- Carries pan motor and zoom camera inside a robot's camera head, above the pan gears.
- Datum: pan axis; heights from the tilt axis.
- Floor at 39, with clearance holes for M2.5 screws at (±25, -10) and (±25, 22).
- Pan bearing in that floor: outer ring 36 across, top at 35. It must not climb out of its seat.
- Gears: two, 27 across the tips, from 40 to 46, one on the axis, one at (0, 25).
- Pan motor: 22 across, 72 long, shaft down at (0, 25), front face at 53; pilot 12, four M2 threads on a 17 circle. 140 g.
- Camera: 230 g, underside at 68, from y -35 to 7, M3 threads at (±10, -24).
- A slip ring's stub, 6 across, ends at 53 on the axis.
- Tooth force up to 184 N.
- Inside the shell there's room for 91 x 79.
- 300 a year.

Everything here has to stand over two turning gears, so I make a small table and mill it from one block of 6061. That keeps the motor square to the gears under the 184 N that push it aside.

The top is 58 x 69 and 5 thick, from 48 to 53, which leaves 2 mm over the gears. Four legs of 7 mm stand on the floor outside the gears' circles and take M2.5 screws from below. Nothing else places the table, and the screws' holes leave it 0.2 mm of play each way, but the gears, with 0.04 mm taken off each tooth, bind when they stand 0.11 mm too close. So I have the mesh set at assembly, within the screws' play. Only 0.1 mm of it each way can be used, or the table pushes the slip ring's stub aside. With the screws loose, the motor turns both gears once round, and the table is slid until they run free all the way with play that can just be felt. Only then are its screws tightened, to 0.4 N m. Each then pulls with about 800 N (0.4 / (0.2 x 0.0025)), and at a friction of 0.15 the four hold 480 N, against the 184 N from the teeth. Whoever takes the table off has to set the mesh again.

Three thin fingers, 3 mm across, reach down to 35.1 over the bearing's outer ring. They stand on a circle of 32.6, 1.3 mm outside the gear's tips, and stop the ring after 0.1 mm of travel.

The motor stands on top, with a bore for its pilot and its screws sunk from below. The camera needs 15 mm more height to reach 68, so a block of 30 x 12 rises there, with two long holes for M3 screws. A 6.2 hole on the axis holds the slip ring's stub, which is bonded in once the mesh is set.

The part in CadQuery (millimetres):

```python
"""Head bridge. Carries the pan motor and the camera over the gears; three feet keep the pan bearing in its seat.
It is slid on the floor until the gears run free all the way round, and then its screws are tightened."""

import cadquery as cq

PITCH = {2: 0.4, 2.5: 0.45, 3: 0.5, 4: 0.7, 5: 0.8, 6: 1, 8: 1.25, 10: 1.5, 12: 1.75}  # ISO 261
CLEAR = {2: 2.4, 2.5: 2.9, 3: 3.4, 4: 4.5, 5: 5.5, 8: 8.4}  # ISO 273
HEAD = {2: 3.8, 2.5: 4.5, 3: 5.5, 4: 7, 5: 8.5, 8: 13}  # ISO 4762
SMALL_MOTOR = dict(pilot=12, pcd=17, m=2)
PAN_BEARING = (20, 36, 8)
PAN_BEARING_Z = 27
PAN_GEARS = dict(module=1, teeth=25)  # straight teeth
PAN_CENTRES = PAN_GEARS["module"] * PAN_GEARS["teeth"]
HEAD_Z = (39, 131)
BRIDGE_Z, BRIDGE_SCREWS, ZOOM_SCREWS = (48, 53), [(-25, -10), (25, -10), (-25, 22), (25, 22)], [(-10, -24), (10, -24)]
ZOOM = dict(z=(68, 116))


def plan(z, x=0, y=0):
    return cq.Workplane("XY", origin=(x, y, z))


def drill(points, z, d, depth):
    return plan(z).pushPoints(points).circle(d / 2).extrude(depth)


def tap(points, z, m, depth):
    """A blind thread, drilled three pitches deeper."""
    return drill(points, z, m, depth).union(drill(points, z, m - PITCH[m], depth + 3 * PITCH[m]))


def block(x, y, z, r):
    """A box over three spans, its upright edges rounded."""
    return (
        plan(z[0], sum(x) / 2, sum(y) / 2)
        .rect(x[1] - x[0], y[1] - y[0])
        .extrude(z[1] - z[0])
        .edges("|Z")
        .fillet(r)
    )


def span(width, middle=0):
    return middle - width / 2, middle + width / 2


def motor_face(g, y, z, thickness, sink):
    """Pilot bore and screw holes in a wall that a gearmotor stands against; z: the underside of the wall."""
    pilot = plan(z, y=y).circle((g["pilot"] + 0.1) / 2).extrude(thickness)
    screws = plan(z, y=y).polarArray(g["pcd"] / 2, 45, 360, 4).circle(CLEAR[g["m"]] / 2).extrude(thickness)
    heads = plan(z, y=y).polarArray(g["pcd"] / 2, 45, 360, 4).circle((HEAD[g["m"]] + 0.5) / 2).extrude(sink)
    return pilot.union(screws).union(heads)


foot = PAN_BEARING_Z + PAN_BEARING[2] + 0.1
thickness = BRIDGE_Z[1] - BRIDGE_Z[0]

posts = plan(HEAD_Z[0]).pushPoints(BRIDGE_SCREWS).circle(7 / 2).extrude(BRIDGE_Z[0] - HEAD_Z[0])
feet = plan(foot).polarArray((PAN_BEARING[1] - 3.4) / 2, 30, 360, 3).circle(1.5).extrude(BRIDGE_Z[0] - foot)

bridge = (
    block(span(58), (-32, 37), BRIDGE_Z, 4)
    .union(posts)
    .union(feet)
    .union(block(span(30), (-30, -18), (BRIDGE_Z[1], ZOOM["z"][0]), 3))
    .cut(motor_face(SMALL_MOTOR, PAN_CENTRES, BRIDGE_Z[0], thickness, 2.3))
    .cut(drill([(0, 0)], BRIDGE_Z[0], 6.2, thickness))
    .cut(tap(BRIDGE_SCREWS, HEAD_Z[0], 2.5, 6))
    .cut(drill(ZOOM_SCREWS, BRIDGE_Z[0], CLEAR[3], ZOOM["z"][0] - BRIDGE_Z[0]))
)

result = bridge
```
